On top of a drone's hub stands the post of a small camera gimbal. This part carries two electronic units beside it. Datum: the hub's centre; seen from the front, x to the right, y to the rear.

- It rests on the post's foot, which is 47 mm wide and runs from y 36 to 44. M3 threads lie at x ±19, y 40.
- The post's neck rises from the foot at x ±10, y 41 to 44, with 2.2 mm fillets at its base.
- A gimbal controller, a bare board of 26 x 16 mm, is taped on at (0, 30).
- A satellite and compass module, 28 x 28 mm and 14 g, is taped on at (-40, 36). Its 1.6 mm lead leaves downward at (-31, 28).
- The moving gimbal sweeps everything ahead of y 20.4.
- Drops reach 6.5 g.
- 100 a year.

A bare circuit board is taped straight onto this part, so I want an insulator. It is routed from 2 mm phenolic laminate, which needs no tooling and no coating.

The plate runs from x -54, the satellite module's far edge, to 23.5, the foot's edge. Its front is at y 21.5, which leaves 1.1 mm to the moving gimbal. At the back it ends flush with the foot at y 44, and the module overhangs by 6 mm.

A notch 25 mm wide, cut in to y 40.5, lets the neck through. It clears the neck by 2.5 mm at each side, enough for the fillets. Two 3.2 mm holes take the screws into the foot, and a 6 mm hole passes the module's lead.

The left end overhangs the foot by 30.5 mm. In a drop the module weighs 0.9 N, 16.5 mm out, which gives about 1 MPa. All corners have a 1.6 mm radius.

The model, in OpenSCAD:

```openscad
// Gimbal shelf. Lies on the post's shoulders, and carries the gimbal's controller and the satellite module.

$fn = 96;

CLEAR_3 = 3.2;  // ISO 273 clearance hole for M3: fine
PLATE_T = 2;
ROLL_Y = 41;
DISC_T = 3;
PEDESTAL_W = 47;
PEDESTAL_T = 8;
PEDESTAL_SCREW_X = 19;
NECK_W = 20;
PEDESTAL_Y = ROLL_Y + DISC_T - PEDESTAL_T / 2;
SHELF_FRONT = 21.5;
GPS_AT = [-40, 36];
GPS_SIZE = [28, 28, 7];
GPS_LEAD_AT = [-31, 28];
PEDESTAL_HOLES = [[-PEDESTAL_SCREW_X, PEDESTAL_Y], [PEDESTAL_SCREW_X, PEDESTAL_Y]];

left = GPS_AT[0] - GPS_SIZE[0] / 2;
back = PEDESTAL_Y + PEDESTAL_T / 2;
corner_r = 1.6;
eps = 0.01;

// Rounds the outer corners, then the inner ones.
module round_corners(r) {
    offset(r = -r) offset(delta = r)
        offset(r = r) offset(delta = -r)
            children();
}

module plan() {
    round_corners(corner_r)
        polygon([
            [left, SHELF_FRONT],
            [PEDESTAL_W / 2, SHELF_FRONT],
            [PEDESTAL_W / 2, back],
            [NECK_W / 2 + 2.5, back],
            [NECK_W / 2 + 2.5, ROLL_Y - 0.5],
            [-NECK_W / 2 - 2.5, ROLL_Y - 0.5],
            [-NECK_W / 2 - 2.5, back],
            [left, back]
        ]);
}

module hole(at, d) {
    translate([at[0], at[1], -eps])
        cylinder(d = d, h = PLATE_T + 2 * eps);
}

module shelf() {
    difference() {
        linear_extrude(height = PLATE_T) plan();
        for (at = PEDESTAL_HOLES) hole(at, CLEAR_3);
        hole(GPS_LEAD_AT, 6);
    }
}

shelf();
```
